We need a spring that draws two small cable jaws together after a cable has spread them. Take the jaws' rear face as x 0, rearward positive, the middle plane as y 0, and the channel floor as z 4.1.

The jaws are 2.5 mm thick and pivot at y ±6.1, z 8.2, where a pin head 3 mm across stands 0.7 mm proud of the rear face. Each jaw has a 1.5 mm hole through it at y ±6.2, z 12.2, for the spring. Each opens by 6.8 degrees.

Behind the jaws sits a connector up to 12 mm across, on an axis at z 15.5; the spring must stay clear of it. A fixed post at the middle, its front at x 3.1 and its top at z 8.5, will keep the spring from backing out. A thumb's push on the cable must open the jaws. The place can be damp. Quantity: 50,000 a year.

The free space is low in the middle, under the connector, so I put the coils there and run two legs up in a V. The ends bend forward into the jaws' holes. These lie 4 mm above the pivots, so pulling them together shuts the jaws.

The wire is 0.6 mm spring steel, since each hook only moves 4 x sin 6.8° = 0.47 mm and the force should be light. A little over two turns at 1.9 mm mean radius top out near z 9.2; the connector's underside is at z 9.5. The coils end at x 2.8, just ahead of the post. The hooks reach 2.2 mm into the 2.5 mm jaws, so they don't stand out in front.

A wire former makes it in one go, with 1 mm bends at the hooks. It is coiled closer than it sits, for preload, then stress relieved, blackened and oiled, since blackening alone doesn't keep rust off in the damp.

The model, in FreeCAD:

```python
"""Jaw spring, as it sits with the jaws shut.

The origin is on the coils' axis, at the brief's x 1, y 0, z 6.95. Z points rearward; up lies 33.5 degrees from -Y toward -X.
"""

from math import atan2, degrees, sin, tan

import FreeCAD as App
import Part
from FreeCAD import Vector

JAW_HOOK, JAW_HOOK_D = (6.2, 12.2), 1.5
JAW_WIRE, JAW_COILS, JAW_COIL_R, JAW_COIL_PITCH, APEX_Z, HOOK_R, HOOK_L = 0.6, 2, 1.9, 0.65, 3.5, 1, 3.2
HOOK_Y = JAW_HOOK[0] - (JAW_HOOK_D - JAW_WIRE) / 2
HALF_V = atan2(HOOK_Y, JAW_HOOK[1] - APEX_Z)
JAW_LEG, JAW_WRAP = HOOK_Y / sin(HALF_V) - JAW_COIL_R / tan(HALF_V), 360 * JAW_COILS + 180 - 2 * degrees(HALF_V)


def bent(path, start, d):
    profile = Part.Wire(Part.Circle(start, Vector(0, 0, 1), d / 2).toShape())
    return path.makePipeShell([profile], True, False)


def leg_end(coil, end, length):
    tangent = coil.tangentAt(end)
    return coil.valueAt(end) + Vector(tangent.x, tangent.y, 0).normalize() * length


def square_bend(start, knee, end):
    """Two lines at a right angle, joined by an arc of HOOK_R."""
    a = knee + (start - knee).normalize() * HOOK_R
    b = knee + (end - knee).normalize() * HOOK_R
    center = a + b - knee
    middle = center + (knee - center).normalize() * HOOK_R
    return [
        Part.LineSegment(start, a).toShape(),
        Part.Arc(a, middle, b).toShape(),
        Part.LineSegment(b, end).toShape(),
    ]


coil = Part.makeHelix(JAW_COIL_PITCH, JAW_COIL_PITCH * JAW_WRAP / 360, JAW_COIL_R).Edges[0]
first, last = coil.FirstParameter, coil.LastParameter
knees = [leg_end(coil, end, length) for end, length in ((first, -JAW_LEG), (last, JAW_LEG))]
tips = [Vector(knee.x, knee.y, -HOOK_L) for knee in knees]

path = Part.Wire(
    square_bend(tips[0], knees[0], coil.valueAt(first))
    + [coil]
    + square_bend(coil.valueAt(last), knees[1], tips[1])
)

result = bent(path, tips[0], JAW_WIRE)
Part.show(result)
```
